Carries load from a vest's back frame out and down towards one hip. The left and right hips each need one.

- Datum: the centre of the seat for a 32 mm toothed rosette. X runs outwards along the rosette's axis, Y up.
- The rosette has four M3 screws on an 8 mm radius and four 4 mm dowel holes at ±8.5 mm.
- An M6 stud on the axis stands 23 mm out from the seat; its clamping nut needs 9 mm of that.
- The next link hangs on a 6 mm bolt at X 109, Y −63. Its tongue is 9.8 mm thick and swings in the X-Y plane.
- A strut's slider bears on the underside around X 67, Y −59, on a line falling 21 degrees outwards. It travels 15 mm each way, and its 6 mm stud passes square through to a hand nut.
- Loads: 185 N down at the bolt and 60 N·m about the rosette's axis.
- Wearers read and change the slider's setting.
- 600 a year.

The two hips need mirrored arms, so I make the part symmetrical about its middle plane and turn it over for the other side.

It is a milled beam, 20 mm thick and 27 deep, falling at the slider's 21 degrees. Five windows between the edges leave a truss and save mass. The 60 N·m twists those thin members; I estimate more than 6061 should carry, so it is 7075, and a test should confirm it.

At the rosette a 32 mm boss, 14 mm thick, leaves the nut its 9 mm of stud. The dowels sit 5 mm deep and take 1.25 kN each, 62 MPa on the holes.

A 6.4 mm slot lets the slider's stud travel 16 mm each way, beside marks every 4 mm. At the far end a 10 mm slot takes the link's tongue between two 5 mm cheeks.

The part in FreeCAD (millimetres):

```python
"""Side arm."""

import math
import FreeCAD as App
import Part
from FreeCAD import Vector

ROSETTE_SCREWS = ((8, 0), (0, 8), (-8, 0), (0, -8))
ROSETTE_DOWELS, ROSETTE_DOWEL_SEAT = [(x, y) for x in (-8.5, 8.5) for y in (-8.5, 8.5)], 5  # they take the 60 N m about the rosette's axis, which shears them with 100 MPa
SIDE_SLOPE = 21
SIDE_ELBOW = (109, -63)
SLIDER_AT = 67
PITCH = {3: 0.5, 4: 0.7, 5: 0.8, 6: 1, 8: 1.25, 12: 0.75}  # metric threads; M12 is fine
X = Vector(1, 0, 0)
Z = Vector(0, 0, 1)
PLAN = App.Placement()
END = App.Placement(Vector(0, 0, 0), App.Rotation(Vector(1, 1, 1), 120))
BOTH = (-1, 1)


def polar(r, angle, centre=(0, 0)):
    return centre[0] + r * math.cos(math.radians(angle)), centre[1] + r * math.sin(math.radians(angle))


def turn(point, angle, centre=(0, 0)):
    """A point turned about the origin, then moved to centre."""
    return polar(point[1], angle + 90, polar(point[0], angle, centre))


def closed(arcs):
    """The face inside corners (one point each) and arcs (three points each), joined by lines."""
    edges = []
    for this, following in zip(arcs, arcs[1:] + arcs[:1]):
        if len(this) == 3:
            edges.append(Part.Arc(*this).toShape())
        if (following[0] - this[-1]).Length > 1e-6:
            edges.append(Part.LineSegment(this[-1], following[0]).toShape())
    return Part.Face(Part.Wire(edges))


def poly(points, radius):
    """A polygon with rounded corners."""
    corners, arcs = [Vector(x, y, 0) for x, y in points], []
    for k, p in enumerate(corners):
        a = (corners[k - 1] - p).normalize()
        b = (corners[(k + 1) % len(corners)] - p).normalize()
        half = a.getAngle(b) / 2
        middle = (a + b).normalize()
        reach = radius / math.tan(half)
        arcs.append([p + a * reach, p + middle * (radius / math.sin(half) - radius), p + b * reach])
    return closed(arcs)


def around(*circles):
    """The outline that runs anticlockwise round circles (x, y, radius); a negative radius is a hollow, none a corner."""
    circles, headings, arcs = [(*c, 0)[:3] for c in circles], [], []
    for (x0, y0, r0), (x1, y1, r1) in zip(circles, circles[1:] + circles[:1]):
        headings.append(math.degrees(math.atan2(y1 - y0, x1 - x0) - math.asin((r1 - r0) / math.hypot(x1 - x0, y1 - y0))))
    for k, (x, y, r) in enumerate(circles):
        sweep = (headings[k] - headings[k - 1]) % 360 - 360 * (r < 0)
        arcs.append([Vector(*polar(r, headings[k - 1] - 90 + f * sweep, (x, y)), 0) for f in ((0, 0.5, 1) if r else (0,))])
    return closed(arcs)


def rect(x0, x1, y0, y1, radius):
    return poly([(x0, y0), (x1, y0), (x1, y1), (x0, y1)], radius)


def slot(a, b, width):
    return around((*a, width / 2), (*b, width / 2))


def prism(plane, sketch, start, stop):
    """Extrudes a sketch between two heights over a plane."""
    solid = sketch.translated(Vector(0, 0, start)).extrude(Vector(0, 0, stop - start))
    return solid.transformed(plane.toMatrix())


def drill(spots, way, d, depth):
    return [Part.makeCylinder(d / 2, depth, Vector(*spot), way) for spot in spots]


def tight(d):
    """The size of the undersize reamer for a dowel that is pressed in."""
    return round(d - 0.02, 2)


def tap(spots, way, d, depth, run_on=2):
    """A blind thread, with the core hole running on under it for so many pitches."""
    core = round(d - PITCH[d], 1)
    return drill(spots, way, d, depth) + drill(spots, way, core, depth + run_on * PITCH[d])


SIDE_TOP = (14, -10)  # where the side arm's sloping back begins


def side_spot(along, down):
    return turn((along, -down), -SIDE_SLOPE, SIDE_TOP)


SIDE_DEPTH, SIDE_HALF = 27, 10

back = App.Placement(Vector(*SIDE_TOP, 0), App.Rotation(Z, -SIDE_SLOPE) * App.Rotation(X, -90))
windows = [[(6, 5), (24, 5), (6, 16)], [(10, 22), (35, 6), (35, 22)], [(40, 5), (62, 5), (40, 20)], [(46, 22), (68, 7), (68, 22)], [(73, 5), (93, 5), (93, 12), (73, 22)]]

arm = prism(PLAN, around((0, 0), (0, -31), (*side_spot(-1, SIDE_DEPTH - 3), 3), side_spot(96, SIDE_DEPTH), (*SIDE_ELBOW, 11), (*side_spot(102, 4), 4), (*side_spot(2.13, -3.1), -3.1), (SIDE_TOP[0], 0)), -SIDE_HALF, SIDE_HALF)
arm = arm.fuse(prism(END, around((0, 0, 16), (-27, SIDE_HALF), (-27, -SIDE_HALF)), 0, SIDE_TOP[0])).removeSplitter()

arm = arm.cut([prism(PLAN, poly([side_spot(*p) for p in window], 2.1), -SIDE_HALF, SIDE_HALF) for window in windows])
arm = arm.cut([prism(back, sketch, -SIDE_DEPTH - 1, 1) for sketch in (slot((SLIDER_AT - 16, 0), (SLIDER_AT + 16, 0), 6.4), slot((14, 0), (38, 0), 8.4))])
arm = arm.cut(prism(back, rect(96, 140, -5, 5, 4.2), -45, 1))
arm = arm.cut(drill([(*SIDE_ELBOW, SIDE_HALF)], -Z, 6.1, 2 * SIDE_HALF))
arm = arm.cut(drill([(0, 0, 0)], X, 6.4, SIDE_TOP[0]))
arm = arm.cut(tap([(0, a, b) for a, b in ROSETTE_SCREWS], X, 3, 6))
arm = arm.cut(drill([(0, a, b) for a, b in ROSETTE_DOWELS], X, tight(4), ROSETTE_DOWEL_SEAT))
arm = arm.cut([prism(back, slot((SLIDER_AT + 4 * k, side * 5.5), (SLIDER_AT + 4 * k, side * 8.5), 1.1), -0.3, 1) for k in range(-4, 5) for side in BOTH])

result = arm
Part.show(result)
```
